- Front of a moulded 15 A, 230 V wall plug: holds three brass pins in position against the socket.
- Datum: front face and plug axis; angles from the earth pin.
- Earth pin: 9 x 1.6 mm, 10.3 mm from the axis, width along the radius. Power pins: 6.35 x 1.6 mm, 7.9 mm out at ±120°, width across the radius.
- Every pin has a 1.5 mm cross hole 4.2 mm behind the face and a tail to 12 mm. The power pins' sleeves are 6.35 x 1.78 mm where they pass through the face, and have collars, 7.75 x 3 mm, 1.2 to 2.6 mm behind it.
- A thermistor, 4 mm across and 6 long, must sense a hot socket contact at either power pin.
- Hard TPU is injected behind this part, then a soft skin, 39.4 mm across, that starts 8 mm behind the face.
- Load: 100 N pull on the cable, at worst all on one pin.
- Sheltered. 30,000 a year.

Pins that must fit any socket can't be left to float in soft plastic, so I mould this plate round them in one shot. Glass-filled PBT stays stiff when a poor contact heats the pins, and the V0 grade resists burning.

The face is 2.5 mm thick. Behind it, bosses 2.8 mm high surround the pins and cover their cross holes. Plastic runs through each hole and locks the pin. If one pin takes the whole 100 N, that plug shears at both ends: 100/(2 x 1.77 mm²) = 28 MPa, which this material carries.

The thermistor gets a 4.4 mm pocket, 9 mm from the axis and opposite the earth pin. There it is equally near both power pins, and either bad contact warms it.

A rim, 38 mm across outside and 33 inside, reaches back 8 mm. It encloses the first TPU shot, which gains a side wall to seal on, and the soft skin ends against it.

The part in CadQuery (millimetres):

```python
"""Faceplate."""

from math import radians, tan
import cadquery as cq

PLAY = 0.4
PIN_T, POWER_PIN_W, EARTH_PIN_W, EARTH_PIN_L = 1.6, 6.35, 9, 20
PIN_TAIL, PIN_HOLE, PIN_HOLE_Z = -12, 1.5, -4.2
SLEEVE_L, SLEEVED_T = 8.7, 1.78  # the thickest pin that AS/NZS 3112 allows
SLEEVE_ROOT, SLEEVE_COLLAR = -2.6, 1.4
EARTH_ANGLE = -30


def polar_place(angle, distance, turn=0):
    return cq.Location((0, 0, 0), (0, 0, 1), angle) * cq.Location((distance, 0, 0), (0, 0, 1), turn)


PIN_PLACES = {"L": polar_place(EARTH_ANGLE + 120, 7.9, 90),
              "N": polar_place(EARTH_ANGLE - 120, 7.9, 90),
              "PE": polar_place(EARTH_ANGLE, 10.3)}
SENSOR_PLACE = polar_place(EARTH_ANGLE + 180, 9)
SENSOR_D = 4
FACE_D, FACE_T, FACE_RIM = 38, 2.5, 8
INNER_D = 33
BOSS_H = 2.8


def peg(d, z0, z1, draft=0.6):
    """A round post or hole, d across at z0, that narrows toward z1."""
    high = abs(z1 - z0)
    return cq.Solid.makeCone(d / 2, d / 2 - high * tan(radians(draft)), high,
                             cq.Vector(0, 0, z0), cq.Vector(0, 0, z1 - z0))


def block(width, thickness, z0, z1):
    return cq.Workplane("XY", origin=(0, 0, z0)).rect(width, thickness).extrude(z1 - z0)


def pin_hole():
    return cq.Workplane("XZ", origin=(0, 0, PIN_HOLE_Z)).circle(PIN_HOLE / 2).extrude(PIN_T, both=True)


def make_sleeved_pin():
    """A power pin in its sleeve; the sleeve's collar is buried in the faceplate."""
    return (
        block(POWER_PIN_W, PIN_T, PIN_TAIL, SLEEVE_ROOT)
        .cut(pin_hole())
        .union(block(POWER_PIN_W + SLEEVE_COLLAR, PIN_T + SLEEVE_COLLAR, SLEEVE_ROOT, SLEEVE_ROOT + SLEEVE_COLLAR))
        .union(block(POWER_PIN_W, SLEEVED_T, SLEEVE_ROOT, SLEEVE_L))
    )


def make_earth_pin():
    return block(EARTH_PIN_W, PIN_T, PIN_TAIL, EARTH_PIN_L).cut(pin_hole())


def make_boss(width, thickness):
    """A rounded boss that hangs from the inner face and narrows downward."""
    outline = cq.Sketch().rect(width, thickness).vertices().fillet(1)
    return (
        cq.Workplane("XY")
        .placeSketch(outline)
        .extrude(BOSS_H, taper=0.6)
        .rotate((0, 0, 0), (1, 0, 0), 180)
        .translate((0, 0, -FACE_T))
    )


plate = (
    cq.Workplane(obj=peg(FACE_D, -FACE_RIM, 0, 1))
    .edges(">Z").fillet(0.5)
    .cut(cq.Workplane(obj=peg(INNER_D, -FACE_RIM, -FACE_T, 1)))
)

# pin bosses and sensor pocket
power_boss = make_boss(POWER_PIN_W + 4, PIN_T + 4).val()
earth_boss = make_boss(EARTH_PIN_W + 5, PIN_T + 4).val()
sensor_boss = peg(SENSOR_D + 4, -FACE_T, -FACE_T - BOSS_H)
sensor_pocket = peg(SENSOR_D + PLAY, -FACE_T, -FACE_T - BOSS_H, -0.6)
plate = (
    plate
    .union(cq.Workplane(obj=power_boss.moved(PIN_PLACES["L"])))
    .union(cq.Workplane(obj=power_boss.moved(PIN_PLACES["N"])))
    .union(cq.Workplane(obj=earth_boss.moved(PIN_PLACES["PE"])))
    .union(cq.Workplane(obj=sensor_boss.moved(SENSOR_PLACE)))
    .cut(cq.Workplane(obj=sensor_pocket.moved(SENSOR_PLACE)))
)

# recesses beside the power pins
for name, x in (("L", -4.7), ("N", 4.7)):
    recess = cq.Workplane("XY").box(2.4, 3, 1).translate((x, 1, 0))
    plate = plate.cut(cq.Workplane(obj=recess.val().moved(PIN_PLACES[name])))

for name, pin in (("L", make_sleeved_pin()), ("N", make_sleeved_pin()), ("PE", make_earth_pin())):
    plate = plate.cut(cq.Workplane(obj=pin.val().moved(PIN_PLACES[name])))

result = plate
```
